Please design the seal between a pedestal's service cover and its wall, to keep hose water and detergent out of the electric pump inside.

Datum: the cover's centre on the wall. The cover is a tray whose 0.8 mm rim presses on the seal along a rectangle 280 by 560 mm, and it is fixed 4 mm off the wall. The wall behind is 290 mm wide, and one upright edge is rounded to 5 mm. Its opening is 246 mm wide at most and 520 mm high, centred 5 mm below the datum.

Four blocks, 12 mm wide and 20 mm high, stand on the wall inside the rim. Their centres are 133.2 mm to each side and 260 mm above and below the datum.

The cover comes off for every service and goes back on the same seal. 60 a year.

A narrow rim has to sink in to seal, so the gasket is soft foam, 6 mm thick, squeezed by 2 mm to the 4 mm that the cover leaves. The foam is closed-cell EPDM with an adhesive back, since open cells would let the water soak through. It is cut flat from sheet, which needs no mould at 60 a year.

The outline is 285 by 568 mm: 2.5 mm beyond the rim at the sides, and 4 mm at top and bottom. The main opening, 254 by 528 mm, stays 4 mm clear of the wall's opening at its widest.

At each end a slot 278.4 mm wide and 24 mm high clears both blocks, with 2 mm above and below them. It runs into the main opening, so the gasket stays one closed frame. The frame is 15.5 mm wide along the sides and 12 mm at the ends. Beside the blocks only 3.3 mm is left, just under the rim. On one side the outer 2.5 mm of that lies over the wall's rounded edge, so this is the place to watch when it is stuck on. The rim presses on only the inner 0.8 mm of the strip, so the foam must touch the blocks: a gap of 0.8 mm there leaves the rim nothing to seal on.

The model, in CadQuery:

```python
"""Cover gasket."""

import cadquery as cq

PEDESTAL = 290
WALL = 2.5
PEDESTAL_IN = PEDESTAL / 2 - WALL
DOOR_W = 246
DOOR_SILL = 220
DOOR_TOP = 740
DOOR_R = 12
DOOR_H, DOOR_Z = DOOR_TOP - DOOR_SILL, (DOOR_TOP + DOOR_SILL) / 2
COVER_W = 280
COVER_H = 560
COVER_T = 0.8
COVER_Z = 485
COVER_SCREW_PITCH = 520
BLOCK = (18, 12, 20)
GASKET_T = 6

door = (
    cq.Workplane("XY")
    .center(0, DOOR_Z - COVER_Z)
    .rect(DOOR_W + 8, DOOR_H + 8)
    .extrude(GASKET_T)
    .edges("|Z")
    .fillet(DOOR_R)
)

blocks = (
    cq.Workplane("XY")
    .pushPoints([(0, -COVER_SCREW_PITCH / 2), (0, COVER_SCREW_PITCH / 2)])
    .rect(COVER_W - 2 * COVER_T, BLOCK[2] + 4)
    .extrude(GASKET_T)
    .edges("|Z")
    .fillet(2)
)

gasket = (
    cq.Workplane("XY")
    .rect(2 * PEDESTAL_IN, COVER_H + 8)
    .extrude(GASKET_T)
    .edges("|Z")
    .fillet(4)
    .cut(door)
    .cut(blocks)
)

result = gasket
```
